Design the front and top wall of the front cap on a closed electronics case, in room air up to 40 °C. Heights are from the underside; lengths are forward of the gas axis; widths are about the centre plane.

- The front face lies at 235.5 mm. The top is flush with the cover, 267 mm up, and ends at 177.5 mm.
- Two side cheeks close the ends; their inner faces are 237 mm apart.
- A hoop laps 5 mm under the rear edge of the top.
- The tray's end wall lies behind the foot: three M3 screws, 11 mm up, at 0 and ±103 mm. Heads flush.
- Display: glass 72 × 40 mm, centred 166 mm up; its supports stand on the inner face on 90 × 48 mm.
- Connector recess: 99 × 56 mm inside, centred 101.5 mm up, joined to the inner face.
- Control board: supports on the inner face on 160 × 88 mm, centred 85 mm up.
- 1,000 a year.

Cheeks, recess and supports are all joined to this wall, so it needs a weldable sheet: 5052-H32, 2 mm thick. It is laser cut, bent and powder coated after welding. The M3 heads need a countersink 1.3 mm deep, which 2 mm of sheet can take.

One piece 237 mm wide makes front, slope and top, and fits between the cheeks. The front is flat to about 223 mm up, so display, recess and board all have a plane face to stand on. A nose of 25 mm radius leads into a slope at 30°. A second bend, 2 mm inside, turns this into the level top, whose inner face is flat for over 6 mm: enough for the hoop's 5 mm lap.

The display window is 70 × 38 mm, which hides 1 mm of the glass along every edge. The lower opening is 99 × 56 mm, flush with the inside of the recess. A 17.5 mm web remains between the two.

The model, in FreeCAD:

```python
"""Front skin."""

import FreeCAD as App
import Part
from FreeCAD import Vector
from math import cos, radians, sin, tan

X = Vector(1, 0, 0)

WIDTH = 241
HEIGHT = 267
FRONT = -235.5
HALF = WIDTH / 2
FRONT_CAP = 58
FRONT_SEAM = FRONT + FRONT_CAP
T = 2
BEND_R = 2
OUTER_R = BEND_R + T
SLOPE, SLOPE_RUN, NOSE_R = 30, 50.5, 25
BROW = HEIGHT - SLOPE_RUN * tan(radians(SLOPE))
END_ROW = 11
END_PITCH = 103
SINK_D, SINK_HOLE = 6.3, 3.7
DISPLAY_Z, DISPLAY_WINDOW = 166, (70, 38)
PAN_Z = 101.5
PAN_SIZE = (99, 56)
FRONT_SCREWS = [Vector(FRONT, k * END_PITCH, END_ROW) for k in (-1, 0, 1)]


def bore(shape, places, d, depth):
    for place in places:
        shape = shape.cut(Part.makeCylinder(d / 2, depth, place, X))
    return shape


def countersink(shape, places):
    for place in places:
        shape = shape.cut(Part.makeCone(SINK_D / 2, SINK_HOLE / 2, (SINK_D - SINK_HOLE) / 2, place, X))
    return bore(shape, places, SINK_HOLE, T)


def cut_out(shape, z, size, radius):
    width, height = size
    slab = Part.makeBox(T, width, height, Vector(FRONT, -width / 2, z - height / 2))
    corners = [e for e in slab.Edges if e.BoundBox.XLength > T / 2]
    return shape.cut(slab.makeFillet(radius, corners))


def nose_profile(inset=0):
    """The front cap's side view, or the same inside its skin."""
    y = -(HALF - T)
    brow = Vector(FRONT + NOSE_R, y, BROW - NOSE_R * tan(radians(45 - SLOPE / 2)))
    knee = Vector(FRONT + SLOPE_RUN + OUTER_R * tan(radians(SLOPE / 2)), y, HEIGHT - OUTER_R)

    def bend(centre, radius, start, end):
        return [
            centre + Vector(cos(radians(a)), 0, sin(radians(a))) * radius
            for a in (start, (start + end) / 2, end)
        ]

    nose = bend(brow, NOSE_R - inset, 180, 90 + SLOPE)
    top = bend(knee, OUTER_R - inset, 90 + SLOPE, 90)
    return [
        Part.LineSegment(Vector(FRONT + inset, y, 0), nose[0]).toShape(),
        Part.Arc(*nose).toShape(),
        Part.LineSegment(nose[2], top[0]).toShape(),
        Part.Arc(*top).toShape(),
        Part.LineSegment(top[2], Vector(FRONT_SEAM, y, HEIGHT - inset)).toShape(),
    ]


y = -(HALF - T)
seam = Part.LineSegment(Vector(FRONT_SEAM, y, HEIGHT), Vector(FRONT_SEAM, y, HEIGHT - T)).toShape()
foot = Part.LineSegment(Vector(FRONT + T, y, 0), Vector(FRONT, y, 0)).toShape()
profile = Part.Wire(nose_profile() + [seam] + nose_profile(T)[::-1] + [foot])

skin = Part.Face(profile).extrude(Vector(0, 2 * (HALF - T), 0))
skin = cut_out(skin, DISPLAY_Z, DISPLAY_WINDOW, 3)
skin = cut_out(skin, PAN_Z, PAN_SIZE, 1)
skin = countersink(skin, FRONT_SCREWS)

result = skin
Part.show(result)
```
